- The turning end of a welding robot, on which tools are screwed. The torch cable runs through it and needs 36 mm clear.
- Datum: the tool face, distances running back.
- Tools: 66 mm face, 45 H7 bore for a 4 mm spigot, six M4 on a 56 mm circle from 0°, a 6 mm dowel on that circle at 90°.
- Front seal: runs on 66 mm, 6 to 11 mm back.
- Bearing: 50 mm bore, 37 to 50 mm.
- Bevel gear: 48 mm bore, 50 to 62.5 mm, with a 4 mm key. A 1.5 mm snap ring behind it must keep it on.
- Rear seal: runs on 45 mm, 68 to 72 mm.
- Peak torque 45 N m, peak bending 120 N m.
- 600 deg/s, grease inside, spatter outside. 3,000 a year.

Seals, bearing and gear leave only a thin tube, so it has to be steel. I turn C45 in two chuckings, mill the key seat and grind the seats and seal tracks.

The diameters fall from front to rear, 66, 50, 48 and 45 mm, so bearing, gear and snap ring all go on from behind. A 61 mm shoulder stops the bearing. The gear seat is 48.05 mm, a press fit, and the key backs it up: 45 N m at 24 mm radius is 1.9 kN.

The bore is 40 mm. It leaves 2.5 mm under the rear seal and only 1.5 mm under the key seat, so I would not open it further. Torsion in the 48/40 tube is just 4 N/mm² away from the key. At the front the bore widens to 45 mm for 6 mm, deeper than the tool's spigot.

The model, in FreeCAD:

```python
"""Tool flange. It turns about z; the tool face lies at z = 100 and looks along +z, so a distance back from it is 100 - z."""

import math
import FreeCAD as App
import Part
from FreeCAD import Vector

PITCH = 0.7  # ISO 261, coarse, M4
PRESS = 0.02
LEAD_IN = 0.5


def polar(radius, angle):
    return radius * math.cos(math.radians(angle)), radius * math.sin(math.radians(angle))


def circle_of(count, diameter, start=0):
    return [polar(diameter / 2, start + 360 * k / count) for k in range(count)]


def steps(z, *lengths):
    """Corners (diameter, z) of a stepped shaft or bore: from z, each (diameter, up to z)."""
    corners = []
    for diameter, end in lengths:
        corners, z = corners + [(diameter, z), (diameter, end)], end
    return corners


def half_section(outside, inside, edge=LEAD_IN):
    """Corners (radius, z) of a round piece, its edges broken."""
    loop = [Vector(d / 2, z, 0) for d, z in outside + inside[::-1]]
    corners = []
    for before, p, after in zip(loop[-1:] + loop, loop, loop[1:] + loop[:1]):
        a, b = p - before, after - p
        size = min(edge, 0.4 * a.Length, 0.4 * b.Length)
        a.normalize()
        b.normalize()
        broken = a.cross(b).z > 0.95
        corners += [p - a * size, p + b * size] if broken else [p]
    return [(round(p.x, 4), round(p.y, 4)) for p in corners]


def turn(corners):
    """A solid of revolution about z from (radius, z) corners."""
    points = [Vector(r, 0, z) for r, z in corners]
    face = Part.Face(Part.makePolygon(points + points[:1]))
    return face.revolve(Vector(0, 0, 0), Vector(0, 0, 1), 360)


def drilled(at, d, depth, pitch=0):
    """A blind hole with its mouth at that point; d is a thread's major diameter."""
    r, core, floor = d / 2, (d - pitch) / 2, -depth - 2 * pitch
    end = [(core, -depth), (core, floor)] if pitch else []
    hole = turn([(0, 0), (r, 0), (r, -depth), *end, (0, floor - 0.36 * core)])
    return hole.translated(at)


def key_seat(shaft, middle, length):
    width, depth = KEYS[shaft]
    x, r = shaft / 2 - depth, width / 2
    low, high = middle - length / 2, middle + length / 2
    a, b = Vector(x, -r, low + r), Vector(x, r, low + r)
    c, d = Vector(x, r, high - r), Vector(x, -r, high - r)
    slot = Part.Wire([
        Part.Arc(a, Vector(x, 0, low), b).toShape(),
        Part.LineSegment(b, c).toShape(),
        Part.Arc(c, Vector(x, 0, high), d).toShape(),
        Part.LineSegment(d, a).toShape(),
    ])
    return Part.Face(slot).extrude(Vector(depth + 0.1, 0, 0))


KEYS = {48: (4, 2.5)}  # DIN 6885: width, depth in shaft; the 48 tube takes a 4 x 4 key, as the standard's 14 x 9 would cut through its wall

FLANGE_X = 100
NOSE_REAR = 26
J6_BEARING_X = 50
TOOL_D, TOOL_BORE, TOOL_CIRCLE, PASSAGE = 66, 45, 56, 40
SCREW_D, SCREW_LENGTH, SCREW_GRIP = 4, 12, 5
TOOL_DOWEL = Vector(0, TOOL_CIRCLE / 2, FLANGE_X)
BEVEL_SEAT = 37.5
SNAP_D, SNAP_GROOVE = 46.5, 1.6  # for a snap ring SW 48
SPINDLE = half_section(steps(NOSE_REAR + 1, (45, 33), (47.9, BEVEL_SEAT - SNAP_GROOVE), (SNAP_D, BEVEL_SEAT), (48.05, J6_BEARING_X), (50, 63), (61, 64), (TOOL_D, FLANGE_X)),
                       steps(NOSE_REAR + 1, (PASSAGE, FLANGE_X - 6), (TOOL_BORE, FLANGE_X)))
SPINDLE_KEY = key_seat(48, 43.5, 10)
TAPPED = [drilled(Vector(x, y, FLANGE_X), SCREW_D, SCREW_LENGTH - SCREW_GRIP + 2 * PITCH, PITCH)
          for x, y in circle_of(6, TOOL_CIRCLE)]

piece = turn(SPINDLE)
for cut in [SPINDLE_KEY, *TAPPED, drilled(TOOL_DOWEL, 6 - PRESS, 7)]:
    piece = piece.cut(cut)

result = piece
Part.show(result)
```
